- Carries a lock cylinder and a sliding catch behind a handle's lever, and swings with it.
- Datum: cylinder axis at its front face; y up, depths to the rear.
- Cylinder DIN 18252: round 17, web 10, 33 high, 40 long. Cam radius 15, at depth 25 to 35. M5 screw 19 below the axis, 30 deep.
- Lever: seat at depth 10.5; window 17.4 wide, y -30.2 to 8.7; 2.9 screws at (±9, 41) and (±8, -30.3). Its skirt, 31 wide, is cut back to depth 4.4 from y -24.2 to 50.
- Catch: 2.8 thick at x -12.35, slides 2.8 upwards. Its bar lies in front of depth 10.4 and ends at y 25.3; its legs, y -18.4 to 2, point to the rear. A spring, 4.2 across and 11 long, follows the bar. Pull: 121 N.
- A padlock eye, 16.4 high and 9 thick at its root, passes at y 37.8.
- Dish: trough 32.6 wide, floor at depth 24. The floor is open round the cylinder: 19.5 wide from y -30.4 to -18.7, 30.9 on to 5.2, and 23.5 with a round end on to 11.5. A rib below y -31.4 stops the part at depth 13.
- Wire must not reach the catch.
- Outdoors; 50,000 a year.

One moulding in PA6-GF30 does all of this: a 2.5 thick flange against the lever, with pocket, guides and screens on either side of it.

The pocket fits the cylinder closest at the flange, with 0.1 a side, and opens at 0.6° both ways so that the cores draw. The sleeve round it is 21.4 across, about 2 of wall. It stops at depth 23 to free the cam, and only a tail runs on to the M5 screw, whose hole needs a side core.

The catch slides in a slot 3.2 wide and 23.2 long. Its legs span 20.4, so the slot's ends stop it after 2.8. In front, a case boxes in the bar and the spring.

Behind, walls guide the catch and reach to depth 23.8, which leaves 0.2 to the dish's floor. Beside the catch's legs the floor is open, so from y -18.5 to 5 the side walls run on into the opening, to depth 24.5. The opening narrows towards the rear, and is still 31.6 wide at that depth. That leaves 0.3 a side and 0.5 to the cam. With the closed case, this keeps out wire of 0.5, which a gap of 0.6 under the walls would let through to the catch's leg. Wire thin enough for the gaps that remain buckles at about 1 N, and the catch's spring holds the catch with at least 2.

The part in CadQuery (millimetres):

```python
"""Cylinder holder. The brief's datum lies at (0, -97, 27) here; y is up and z runs to the front."""

from math import radians, sqrt, tan
import cadquery as cq

DRAFT, FINE_DRAFT, WALL = 1, 0.6, 2.2
SLOT = (-69.5, -52.3)
WINDOW_W = 17.4
WINDOW_END = -118.5
PIN_Z = 16.5
RIB_T = 1.4
BOSSES = [(sx * x, y) for x, y in ((9, -56), (8, -127.3)) for sx in (1, -1)]
SMALL_HOLE = 3.4
PLUG_Y, PLUG_D, WEB_W, PROFILE_H, CAM_R, PROFILE_PLAY, HOLDER_FACE = -97, 17, 10, 33, 15, 0.1, 27
CYLINDER_SCREW = (PLUG_Y - 19, HOLDER_FACE - 30)
M5_HOLE = 5.5
M5_HEAD = 11.2
CYLINDER_SCREW_X = 8.9
FLANGE_Z, FLANGE_W, FLANGE_R, FLANGE = 14, 31.4, 9, (-131.5, -51)
SLEEVE_D, SLEEVE_TOP, SLEEVE_Z, TAIL_W, TAIL, TAIL_Z = 21.4, 24.5, 4, 18.4, (-123.8, -107), -10
LEDGE_Y, CATCH_X, CATCH_T, CATCH_STROKE, CATCH_PLAY = -115.7, -12.35, 2.8, 2.8, 0.2
TOE = -3.9
LEG = (0.3, 6.2)
FINGER = (17.7, 20.7)
BAR_END = 44
BAR_TOP = 22.3
SPRING_D = 4.2
SPRING_L = 11
SPRING_Y = LEDGE_Y + BAR_END
GUIDE_X, GUIDE_Z, GUIDE_END, GUARD_Y, CASE_X, CASE = -15.5, 3.2, -60, -76, -8.7, (-121, -59.4)
LIP, LIP_Z = (-115.5, -92), 2.5  # where the side walls run on into the opening in the dish's floor, and how far
ROOT_D = 9


def lean(depth, angle=DRAFT):
    return depth * tan(radians(angle))


def front(z):
    return cq.Workplane("XY", origin=(0, 0, z))


def rear(body, z):
    """Turns a body that stands on z = 0 to face into the cabinet from z, y still up."""
    return body.rotate((0, 0, 0), (0, 1, 0), 180).translate((0, 0, z))


def oblong(plane, width, y0, y1, radius):
    profile = (
        cq.Sketch()
        .push([(0, (y0 + y1) / 2)])
        .rect(width, y1 - y0)
        .reset()
        .vertices()
        .fillet(radius)
    )
    return plane.placeSketch(profile)


def oval(plane, width, y0, y1):
    return plane.moveTo(0, (y0 + y1) / 2).slot2D(y1 - y0 + width, width, 90)


def disc(plane, d, y):
    return plane.moveTo(0, y).circle(d / 2)


def keyhole(plane, d, width, y0):
    """A disc round the plug, with an oval that runs from it to y0."""
    w = width / 2
    neck = PLUG_Y - sqrt((d / 2) ** 2 - w**2)
    return (
        plane.moveTo(-w, y0)
        .threePointArc((0, y0 - w), (w, y0))
        .lineTo(w, neck)
        .threePointArc((0, PLUG_Y + d / 2), (-w, neck))
        .close()
    )


slot_w = CATCH_T + 2 * CATCH_PLAY
slot_x, slot_y, toe_y = CATCH_X - slot_w / 2, LEDGE_Y + LEG[0], LEDGE_Y + TOE - CATCH_PLAY

holder = rear(oblong(front(0), FLANGE_W, *FLANGE, FLANGE_R).extrude(PIN_Z - FLANGE_Z, taper=DRAFT), PIN_Z)

# in front: the sleeve, and the face that fills the lever's window
holder = holder.union(
    keyhole(front(PIN_Z), SLEEVE_D, WINDOW_W - 0.2, WINDOW_END).extrude(SLEEVE_TOP - PIN_Z, taper=FINE_DRAFT)
)
face_x = (WINDOW_W - 0.5) / 2
holder = holder.union(
    front(SLEEVE_TOP)
    .moveTo(-face_x, WINDOW_END)
    .threePointArc((0, WINDOW_END - face_x), (face_x, WINDOW_END))
    .lineTo(face_x, PLUG_Y - 4.5)  # blunts the horns beside the plug
    .lineTo(-face_x, PLUG_Y - 4.5)
    .close()
    .extrude(HOLDER_FACE - SLEEVE_TOP, taper=DRAFT)
)

# behind: the sleeve ends short of the cylinder's cam, and a tail runs on to the cylinder's screw
for profile in (disc(front(0), SLEEVE_D, PLUG_Y), oblong(front(0), TAIL_W, TAIL[0], PLUG_Y, 2.5)):
    holder = holder.union(rear(profile.extrude(FLANGE_Z - TAIL_Z, taper=FINE_DRAFT), FLANGE_Z))
holder = holder.cut(
    oblong(front(TAIL_Z), FLANGE_W, TAIL[1], PLUG_Y + CAM_R, 1).extrude(SLEEVE_Z - TAIL_Z, taper=DRAFT)
)
# the cam may rest to either side
holder = holder.cut(
    cq.Solid.makeCone(CAM_R + 0.5, CAM_R + 0.3, SLEEVE_Z - TAIL_Z, cq.Vector(0, PLUG_Y, TAIL_Z))
)
# cores the face's thick end
holder = holder.cut(
    oblong(front(FLANGE_Z), 5, TAIL[0] - 1.8, TAIL[0] - 0.1, 0.8).extrude(SLEEVE_TOP - FLANGE_Z, taper=DRAFT)
)

# pocket for the cylinder, closest at the flange
web_y = PLUG_Y - PROFILE_H + (PLUG_D + WEB_W) / 2
length = HOLDER_FACE - PIN_Z
play = 2 * (PROFILE_PLAY + lean(length, FINE_DRAFT))
for profile in (disc(front(0), PLUG_D + play, PLUG_Y), oval(front(0), WEB_W + play, web_y, PLUG_Y)):
    holder = holder.cut(rear(profile.extrude(length, taper=FINE_DRAFT), HOLDER_FACE))
length = PIN_Z - TAIL_Z
play = 2 * (PROFILE_PLAY + lean(length, FINE_DRAFT))
holder = holder.cut(
    keyhole(front(TAIL_Z), PLUG_D + play, WEB_W + play, web_y).extrude(length, taper=FINE_DRAFT)
)
mouth_r = (PLUG_D + 1.4) / 2
holder = holder.cut(
    cq.Solid.makeCone(mouth_r, mouth_r - 0.8, 0.8, cq.Vector(0, PLUG_Y, HOLDER_FACE), cq.Vector(0, 0, -1))
)

# countersunk hole for the cylinder's screw
screw = (CYLINDER_SCREW_X, *CYLINDER_SCREW)
holder = (
    holder.cut(cq.Workplane("YZ", origin=screw).circle(M5_HEAD / 2).extrude(1))
    .cut(cq.Workplane("YZ", origin=screw).circle(M5_HOLE / 2).extrude(-TAIL_W))
    .cut(
        cq.Solid.makeCone(
            M5_HEAD / 2, M5_HOLE / 2, (M5_HEAD - M5_HOLE) / 2, cq.Vector(*screw), cq.Vector(-1, 0, 0)
        )
    )
)


# walls behind the flange: they guide the catch down to the dish's floor, and close round it
def guide(x0, x1, y0, y1, end=GUIDE_Z):
    """A wall that is x0..x1 by y0..y1 at GUIDE_Z, thickens towards the flange and runs to end."""
    grow = 2 * lean(FLANGE_Z - GUIDE_Z, FINE_DRAFT)
    wall = (
        front(0)
        .moveTo(-(x0 + x1) / 2, (y0 + y1) / 2)
        .rect(x1 - x0 + grow, y1 - y0 + grow)
        .extrude(FLANGE_Z - end, taper=FINE_DRAFT)
    )
    return rear(wall, FLANGE_Z)


for wall in (
    guide(GUIDE_X, -WEB_W / 2 - 1, slot_y - WALL, slot_y - 0.2),
    guide(GUIDE_X, slot_x - 0.1, slot_y - WALL, GUIDE_END),
    guide(GUIDE_X, slot_x - 0.1, *LIP, LIP_Z),  # keeps wire from the catch's legs
):
    holder = holder.union(wall).union(wall.mirror("YZ"))
holder = holder.union(guide(GUIDE_X, -GUIDE_X, GUARD_Y - RIB_T / 2, GUARD_Y + RIB_T / 2))

# walls in front: they fill the cut in the lever's skirt, and on one side make a case for the catch's bar and spring
wall_x = GUIDE_X - 0.15
spring_x = (SPRING_D + 0.3) / 2
foot = [(wall_x, CASE[0]), (-WEB_W / 2 - 1, CASE[0]), (-WEB_W / 2 - 1, toe_y), (slot_x, toe_y)]
plain_wall = (
    front(PIN_Z)
    .polyline(foot + [(slot_x, CASE[1]), (wall_x, CASE[1])])
    .close()
    .extrude(BAR_TOP - PIN_Z, taper=FINE_DRAFT)
)
case = (
    front(PIN_Z)
    .polyline(
        foot
        + [
            (slot_x, SPRING_Y),
            (CATCH_X - spring_x, SPRING_Y),
            (CATCH_X - spring_x, SPRING_Y + SPRING_L),
            (CATCH_X + spring_x, SPRING_Y + SPRING_L),
            (CATCH_X + spring_x, SPRING_Y),
            (slot_x + slot_w, SPRING_Y),
            (slot_x + slot_w, PLUG_Y + 4),
            (CASE_X, PLUG_Y + 4),
            (CASE_X, CASE[1]),
            (wall_x, CASE[1]),
        ]
    )
    .close()
    .extrude(BAR_TOP - PIN_Z, taper=FINE_DRAFT)
)
holder = holder.union(case).union(plain_wall.mirror("YZ"))

# through the flange: the catch's slot, whose ends are its stops, room for the eye, and screw holes
slot_l = FINGER[1] - LEG[0] + CATCH_STROKE
holder = (
    holder.cut(
        front(FLANGE_Z).moveTo(CATCH_X, slot_y + slot_l / 2).rect(slot_w, slot_l).extrude(PIN_Z - FLANGE_Z)
    )
    .cut(oblong(front(FLANGE_Z), ROOT_D + 1, SLOT[0] - 2, FLANGE[1] + 5, 3).extrude(PIN_Z - FLANGE_Z))
    .cut(front(FLANGE_Z).pushPoints(BOSSES).circle(SMALL_HOLE / 2).extrude(PIN_Z - FLANGE_Z))
)

result = holder
```
